A drone's arm folds sideways; this half of the joint stays on the fixed inner tube. Datum: tube axis and the plane where the halves meet (x = 0, outward positive; z up).

- Tube: 30 mm h9, ending at x = -9, with a 2.7 mm hole in its top at x = -27. It must not turn. Wires pass through.
- Fold axis: vertical at x = 0, y = 22, on a 5 mm shoulder screw. The other half's knuckle, 11 mm wide and 21.95 mm high with washers, turns on it.
- Lock: an M5 eye bolt, eye 12 x 6 mm, swings on a vertical 5 mm pin at x = -4.5, y = -24.
- The other half's face spans z = ±18 and y = -30 to 22. Beside the pivot it has a bevel at 58 degrees to that face, to stop the fold at 116 degrees.
- Loads: 28 N m of upward bending; 1,300 N bolt pull.
- Outdoors, with pesticide.
- 1,800 a year.

Bending governs. The faces bear at the top edge, 18 mm above the bolt, so 28 N m pulls with 1,560 N, shared by pivot and bolt. I mill the piece from 6061 and anodise it, because the flange, ears and tube bore must be true to each other.

The flange is 9 mm thick and 36 mm high. A 22 mm gap for the knuckle leaves two ears 7 mm high. The bolt's pin is pressed into the flange across a 6.2 mm slot. Only 2 mm of metal lies in front of the pin, but the 30 mm pin bears on nearly 24 mm of height, so 1,300 N shears it with about 14 MPa.

A bevel at 58 degrees beside the pivot meets its counterpart at 116 degrees of fold.

Behind the flange, a slit sleeve with a 30.05 mm bore grips the tube with one M3 pinch screw. An M2.5 screw into the tube's hole stops it turning. A 24 mm opening passes the wires.

CAD program (FreeCAD, mm):

```python
"""Inner hinge."""

import math
import FreeCAD as App
import Part
from FreeCAD import Vector

UP = Vector(0, 0, 1)
DOWN = Vector(0, 0, -1)
CLEAR = {2.5: 2.7, 3: 3.2, 4: 4.5, 5: 5.5}
LEAD_IN, SLIT, SLIT_SAW = 0.5, 1.2, 32
TUBE_BORE = 30.05
SLEEVE_D = 35.5
SPOT_FACE = 6.5
PIVOT_Y = 22
FOLD = 116
FLANGE_T, FLANGE_H, FLANGE_TIP, HINGE_L, WIRE_WAY = 9, 36, -30, 45, 24
KNUCKLE_R = 5.5
KNUCKLE_FILLET = 2.5
KNUCKLE_ROOM = 8
EAR_GAP = 22
EAR_POCKET, SEAM_DEPTH = 7, 0.4
PIVOT_D = 5
DOWEL_PRESS = 0.03
LUG_L, LUG_Y, LUG_H, LUG_SCREW, SLIT_END, SLIT_ROOT = 10, 24.5, 12, 21, 30, 14
PEG, PEG_X, PEG_SEAT = 2.5, 27, 17.6
SWING_AT = (-4.5, -24)
EYE_D = 12
SWING_SLOT = 6.2
INNER_SLOT = (SWING_AT[1] + EYE_D / 2 + 0.2, SWING_AT[1] + EYE_D / 2 + 0.2, SWING_SLOT)  # its root at the joint and at the back, and its width


def drill(spot, way, d, depth):
    return Part.makeCylinder(d / 2, depth, Vector(*spot), way)


def lead_in(spot, way, d, size=LEAD_IN):
    return Part.makeCone(d / 2 + size, d / 2 - size, 2 * size, Vector(*spot), way)


def polygon_face(points):
    return Part.Face(Part.makePolygon(points + points[:1]))


def saw_slit(x0, x1, root):
    """A slit at z = 0 whose root lies at y = root and runs out with the saw's radius."""
    r, z = SLIT_SAW / 2, -SLIT / 2
    y = root - r
    run_out = Part.Arc(Vector(x0, y - r, z), Vector(x0 + r, y, z), Vector(x0, root, z)).toShape()
    sides = Part.makePolygon([Vector(x0, root, z), Vector(x1, root, z),
                              Vector(x1, y - r, z), Vector(x0, y - r, z)])
    return Part.Face(Part.Wire([run_out] + sides.Edges)).extrude(Vector(0, 0, SLIT))


def fillet_points(centre, radius, way, side, offset=0):
    """Start, middle and end of the fillet from a straight edge to a circle.

    The edge runs along `way`, at `offset` from the circle's centre towards `side`.
    """
    reach = radius + KNUCKLE_FILLET
    height = offset + KNUCKLE_FILLET
    middle = centre + way * math.sqrt(reach ** 2 - height ** 2) + side * height
    on_edge = middle - side * KNUCKLE_FILLET
    on_circle = centre + (middle - centre) * (radius / reach)
    inward = (on_edge + on_circle) * 0.5 - middle
    inward.normalize()
    return on_edge, middle + inward * KNUCKLE_FILLET, on_circle


def rounded_face(centre, radius, far, first, last, corners):
    """A face bounded by a circle, its two fillets and the straight edges through `corners`."""
    arcs = [
        Part.Arc(*first).toShape(),
        Part.Arc(first[2], far, last[2]).toShape(),
        Part.Arc(last[2], last[1], last[0]).toShape(),
    ]
    edges = Part.makePolygon([last[0]] + corners + [first[0]]).Edges
    return Part.Face(Part.Wire(arcs + edges))


def flange_outline(z):
    """The flange seen from above. Its bevel is the stop of the folded arm."""
    bevel = math.radians(90 - FOLD / 2)
    heel = PIVOT_Y + FLANGE_T * math.tan(bevel)
    pivot = Vector(0, PIVOT_Y, z)
    front = fillet_points(pivot, KNUCKLE_R, Vector(0, -1, 0), Vector(1, 0, 0))
    back = fillet_points(pivot, KNUCKLE_R,
                         Vector(-math.cos(bevel), math.sin(bevel), 0),
                         Vector(math.sin(bevel), math.cos(bevel), 0))
    return rounded_face(pivot, KNUCKLE_R, pivot + Vector(KNUCKLE_R, 0, 0), front, back, [
        Vector(-FLANGE_T, heel, z),
        Vector(-FLANGE_T, FLANGE_TIP, z),
        Vector(0, FLANGE_TIP, z),
    ])


def turned(profile):
    """A solid turned about the x axis from (x, radius) points."""
    face = polygon_face([Vector(x, -r, 0) for x, r in profile])
    return face.revolve(Vector(0, 0, 0), Vector(-1, 0, 0), 360)


def hinge_sleeve():
    """The sleeve of the hinge half with its pinch lug, still without bore and slit."""
    r = SLEEVE_D / 2
    band_end = -HINGE_L + LUG_L
    sleeve = turned([
        (band_end, 0),
        (band_end, r - SEAM_DEPTH),
        (band_end + SLIT, r - SEAM_DEPTH),
        (band_end + SLIT, r),
        (-FLANGE_T, r),
        (-FLANGE_T, 0),
    ])
    mouth = Vector(-HINGE_L, 0, 0)
    upper = fillet_points(mouth, r, Vector(0, -1, 0), UP, LUG_H / 2)
    lower = fillet_points(mouth, r, Vector(0, -1, 0), DOWN, LUG_H / 2)
    band = rounded_face(mouth, r, mouth + Vector(0, r, 0), upper, lower, [
        Vector(-HINGE_L, -LUG_Y, -LUG_H / 2),
        Vector(-HINGE_L, -LUG_Y, LUG_H / 2),
    ]).extrude(Vector(LUG_L, 0, 0))
    return sleeve.fuse(band)


def sleeve_bore():
    """The tube's seat and the way for the wires, with their lead-ins."""
    tube, wire = TUBE_BORE / 2, WIRE_WAY / 2
    return turned([
        (-HINGE_L, 0),
        (-HINGE_L, tube + LEAD_IN),
        (-HINGE_L + LEAD_IN, tube),
        (-FLANGE_T, tube),
        (-FLANGE_T, wire),
        (-1, wire),
        (0, wire + 1),
        (0, 0),
    ])


def swing_slot(front, back, width):
    z = -width / 2
    return polygon_face([
        Vector(0, front, z),
        Vector(-FLANGE_T, back, z),
        Vector(-FLANGE_T, FLANGE_TIP, z),
        Vector(0, FLANGE_TIP, z),
    ]).extrude(Vector(0, 0, width))


top = FLANGE_H / 2
piece = flange_outline(-top).extrude(Vector(0, 0, FLANGE_H))

pocket = Part.makeBox(2 * EAR_POCKET, 2 * KNUCKLE_ROOM, EAR_GAP,
                      Vector(-EAR_POCKET, PIVOT_Y - KNUCKLE_ROOM, -EAR_GAP / 2))
pocket = pocket.makeFillet(KNUCKLE_FILLET, [e for e in pocket.Edges if e.BoundBox.XLength > EAR_POCKET])
piece = piece.cut(pocket)
piece = piece.cut(swing_slot(*INNER_SLOT))

piece = piece.fuse(hinge_sleeve()).removeSplitter()
piece = piece.cut(sleeve_bore())

screw = (-HINGE_L + LUG_L / 2, -LUG_SCREW, 0)
for tool in (
    drill(screw, UP, CLEAR[3], LUG_H),
    drill(screw, DOWN, 3, LUG_H),
    saw_slit(-SLIT_END, -HINGE_L - 1, -SLIT_ROOT),
    drill((-PEG_X, 0, PEG_SEAT), UP, SPOT_FACE, 1),
    drill((-PEG_X, 0, 0), UP, PEG, SLEEVE_D),
    drill((0, PIVOT_Y, top), DOWN, PIVOT_D, FLANGE_H),
    drill((*SWING_AT, top), DOWN, PIVOT_D - DOWEL_PRESS, FLANGE_H),
    lead_in((0, PIVOT_Y, top), DOWN, PIVOT_D, 0.3),
    lead_in((*SWING_AT, top), DOWN, PIVOT_D, 0.3),
):
    piece = piece.cut(tool)

result = piece.removeSplitter()
Part.show(result)
```
